In a robot vacuum, air goes from bin to fan and from fan to an exhaust room. One part shall do both. Origin on the floor between the wheels; x right, y forward, z up.

- Bin outlet: oval 76 × 9 at x 0, z 60.5, wall at y -52.1; 6 mm foam seal.
- Fan inlet: facing up at (57, 24), z 56.0; 3 mm seal, 32 mm inside.
- Fan outlet: 14.4 × 11.1, centre x 79.7, z 49.2, face y -10; 2 mm seal.
- Seals need about 30% squeeze.
- Exhaust room: x over 101, y below -51. Air enters downward through a 6 mm sponge.
- Below: roller housing to z 42.3; from x 98.6 the wheel hood to z 52.5, with an arch of 36.1 mm radius about y 0, z 32.5 up to x 121.6.
- Bin bay's walls, to z 68.6: front face y -41.8, open within x ±46; right face x 101.2. The exhaust room's front wall, y -51.3 to -48.7, is notched to z 53 for this part.
- Above: a 1.5 mm flat cover, then ribs at z 69.8.
- Posts with 2.3 mm holes, tops at z 66.2: (-22, -18), (64.5, -18), (20, 27).
- Suction 1,400 Pa; 60,000 a year.

I make it an ABS tray with two separate channels, open at the top, so the mould's core forms both and the flat cover closes them together. Walls are 1.8 mm. One slide forms the port to the bin, another the port to the fan's outlet.

The rim lies at z 68, so the cover ends 0.3 mm under the ribs. The intake's floor starts low at the bin and climbs over the fan, to an underside at z 58 that squeezes the inlet seal from 3 to 2 mm. Inside, 8.2 mm of height remains there. All air comes from the bin's side, through a channel 45 mm wide at the near edge of the inlet hole: 45 × 8.2 = 369 mm², against 804 mm² in the hole itself. This is the intake's narrowest place, but still over twice the exhaust port's 150 mm².

The exhaust starts at a 14.4 × 10.4 mm port, climbs over the wheel hood to z 53 and leans back along the arch. It ends over a grille of three slots, 5.4 × 17.2 mm, with the sponge on top. Their 275 mm² exceed the port's 150.

A flange 1.8 mm thick carries the three screw holes.

The model, in FreeCAD:

```python
"""Air duct. Two channels in one piece: from the bin to the fan's inlet, and from the fan's outlet (its snout) to the exhaust room."""

import math

import FreeCAD as App
import Part
from FreeCAD import Vector

THIN = 1.8
FINE = 0.6
BIG, SMALL = 2.9, 2.2  # thread-forming screws
CLEAR = {BIG: 3.2, SMALL: 2.4}
TOP = 76
ROLLER_Y = -18
OUTLET_W, OUTLET_H, OUTLET_Z = 76, 9, 60.5
PORT_Y = -47.85
FAN_AT = (57, 24)
FAN_EYE = 32
FAN_SNOUT = (14, 31.5, -34)  # from the fan's axis: x from, to; y of the outlet
DUCT_Z, DUCT_RAISED, DUCT_TOP, DUCT_NOSE = 54.2, 58, 68, 22
DUCT_SCREWS = [(-22, ROLLER_Y), (64.5, ROLLER_Y), (20, 27)]
EXHAUST_X, EXHAUST_Y, EXHAUST_Z = (69.5, 97.8, 102.4, 128), (-11.2, -21, -41, -74), (42.6, 53)  # its way from the fan, over the wheel hood and back; its two floors
EXHAUST_PORT = (14.4, 10.4)
EXHAUST_PORT_Z = 49.6
MUFFLER_Y = (-72.2, -52)


def polar(r, angle, about=(0, 0)):
    return about[0] + r * math.cos(math.radians(angle)), about[1] + r * math.sin(math.radians(angle))


def polygon(*corners):
    """A corner with a third item "arc" is the middle of an arc between its neighbours."""
    edges = []
    for a, b, c in zip(corners, corners[1:] + corners[:1], corners[2:] + corners[:2]):
        if len(b) == 3:
            edges.append(Part.Arc(Vector(*a, 0), Vector(*b[:2], 0), Vector(*c, 0)).toShape())
        elif len(a) == 2:
            edges.append(Part.LineSegment(Vector(*a, 0), Vector(*b, 0)).toShape())
    return Part.Face(Part.Wire(edges))


def rounded(*corners):
    """A polygon of right-angled corners (x, y, r); r = 0 leaves a corner sharp."""
    points = []
    for a, b, c in zip(corners[-1:] + corners[:-1], corners, corners[1:] + corners[:1]):
        r = b[2]
        if not r:
            points.append(b[:2])
            continue
        corner = Vector(b[0], b[1], 0)
        u = (Vector(a[0], a[1], 0) - corner).normalize()
        v = (Vector(c[0], c[1], 0) - corner).normalize()
        start, end = corner + u * r, corner + v * r
        middle = corner + (u + v) * (r * (1 - math.sqrt(0.5)))
        points += [(start.x, start.y), (middle.x, middle.y, "arc"), (end.x, end.y)]
    return polygon(*points)


def rect(x0, x1, y0, y1, r=0):
    return rounded((x0, y0, r), (x1, y0, r), (x1, y1, r), (x0, y1, r))


def box(w, h, centre, r=0):
    x, y = centre
    return rect(x - w / 2, x + w / 2, y - h / 2, y + h / 2, r)


def hull(*circles):
    """A taut band round circles (x, y, r), given counter-clockwise."""
    out = [math.degrees(math.atan2(b[1] - a[1], b[0] - a[0]) - math.acos((a[2] - b[2]) / math.dist(a[:2], b[:2])))
           for a, b in zip(circles, circles[1:] + circles[:1])]
    corners = []
    for (x, y, r), start, end in zip(circles, out[-1:] + out, out):
        middle = polar(r, start + (end - start) % 360 / 2, (x, y))
        corners += [polar(r, start, (x, y)), (*middle, "arc"), polar(r, end, (x, y))]
    return polygon(*corners)


ACROSS = App.Placement(Vector(), App.Rotation(Vector(1, 1, 1), 120))  # sketches in y and z, drawn out along x
FACING = App.Placement(Vector(), App.Rotation(Vector(1, 0, 0), 90))  # sketches in x and z, drawn out toward the rear
SNOUT_X = FAN_AT[0] + (FAN_SNOUT[0] + FAN_SNOUT[1]) / 2


def prism(outline, start, end, on=App.Placement()):
    """The outline from height start to end."""
    solid = outline.translated(Vector(0, 0, start)).extrude(Vector(0, 0, end - start))
    return solid.transformed(on.toMatrix())


def drafted(outline, start, end, inset=0.0):
    """The outline from height start to end, narrowing on its way by the draft."""
    narrowing = abs(end - start) * math.tan(math.radians(FINE))
    first = outline(inset).OuterWire.translated(Vector(0, 0, start))
    last = outline(inset + narrowing).OuterWire.translated(Vector(0, 0, end))
    return Part.makeLoft([first, last], True, True)


def duct_outline(inset=0.0):
    x = OUTLET_W / 2 + 1.5
    return hull((-x, PORT_Y + 3, 3 - inset), (x, PORT_Y + 3, 3 - inset), (*FAN_AT, DUCT_NOSE - inset))


def under_duct(lift=0.0):
    """The duct's floor climbs over the fan."""
    return prism(polygon((-60, 40), (60, 40), (60, DUCT_RAISED + lift), (-16, DUCT_RAISED + lift), (-40, DUCT_Z + lift), (-60, DUCT_Z + lift)), -100, 100, ACROSS)


def exhaust_outline(inset=0.0):
    (x0, x1, x2, x3), (y0, y1, y2, y3), i = EXHAUST_X, EXHAUST_Y, inset
    r = 2.5 - i
    return rounded((x0 + i, y2 + i, r), (x2 + i, y2 + i, 0), (x2 + i, y3 + i, r), (x3 - i, y3 + i, r),
                   (x3 - i, y1 - i, r), (x1 - i, y1 - i, 0), (x1 - i, y0 - i, r), (x0 + i, y0 - i, r))


def under_exhaust(lift=0.0):
    """The exhaust's floor climbs from the fan onto the wheel hood, and leans on the arch over the tyre."""
    (low, high), x, shift = (z + lift for z in EXHAUST_Z), EXHAUST_X[1], 0.4 * lift
    climb = prism(polygon((60, 30), (140, 30), (140, high), (x - shift, high), (x - 9 - shift, low), (60, low)), -100, 100, FACING)
    arch = prism(polygon((-32 - shift, high), (-31 - shift, low), (0, low), (0, high + 27 + shift)), 0, 200, ACROSS)
    side = x - lift - 0.4
    lean = (TOP - low) * math.tan(math.radians(FINE))
    hood = prism(polygon((side, low), (140, low), (140, TOP), (side + lean, TOP)), -10, 100, FACING)
    return [climb, arch.common(hood)]


def duct_bridge():
    return rect(40, EXHAUST_X[0] + 1, -34, -24)


def exhaust_port():
    return box(*EXHAUST_PORT, (SNOUT_X, EXHAUST_PORT_Z), r=1)


duct = drafted(duct_outline, DUCT_TOP - THIN, DUCT_Z - 1).cut(under_duct())
flange = [duct_outline(), duct_bridge(), exhaust_outline(), rect(DUCT_SCREWS[1][0], EXHAUST_X[0] + 1, -26, ROLLER_Y + 3.5)]
for at, toward in zip(DUCT_SCREWS, ((0, -30), (45, -10), (40, 10))):
    flange.append(hull((*at, 3.5), (*toward, 8)))
plates = [prism(outline, DUCT_TOP - THIN, DUCT_TOP) for outline in flange]
duct = duct.fuse(plates[0].multiFuse(plates[1:]).removeSplitter()).removeSplitter()
exhaust = drafted(exhaust_outline, DUCT_TOP - THIN, EXHAUST_Z[0] - 1).cut(under_exhaust())
duct = duct.fuse(exhaust).removeSplitter()

duct = duct.cut(drafted(duct_outline, DUCT_TOP, DUCT_Z, THIN).cut(under_duct(THIN)))
duct = duct.cut(drafted(exhaust_outline, DUCT_TOP, EXHAUST_Z[0], THIN).cut(under_exhaust(THIN)))

holes = [Part.makeCylinder(FAN_EYE / 2, DUCT_TOP - DUCT_Z, Vector(*FAN_AT, DUCT_Z))]
holes += [Part.makeCylinder(CLEAR[BIG] / 2, DUCT_TOP - DUCT_Z, Vector(*at, DUCT_Z)) for at in DUCT_SCREWS]
duct = duct.cut(holes)

reach = (OUTLET_W - OUTLET_H) / 2
outlet = hull((-reach, OUTLET_Z, OUTLET_H / 2), (reach, OUTLET_Z, OUTLET_H / 2))
duct = duct.cut(prism(outlet, -PORT_Y - 3, -PORT_Y + 1, FACING))
duct = duct.cut(prism(exhaust_port(), -EXHAUST_Y[0] - 1, -EXHAUST_Y[0] + 3, FACING))

grille = [(sum(EXHAUST_X[2:]) / 2 + 6.6 * k, sum(MUFFLER_Y) / 2) for k in (-1, 0, 1)]
duct = duct.cut([prism(box(5.4, MUFFLER_Y[1] - MUFFLER_Y[0] - 3, at, r=1), EXHAUST_Z[1], EXHAUST_Z[1] + THIN) for at in grille])

result = duct.removeSplitter()
Part.show(result)
```
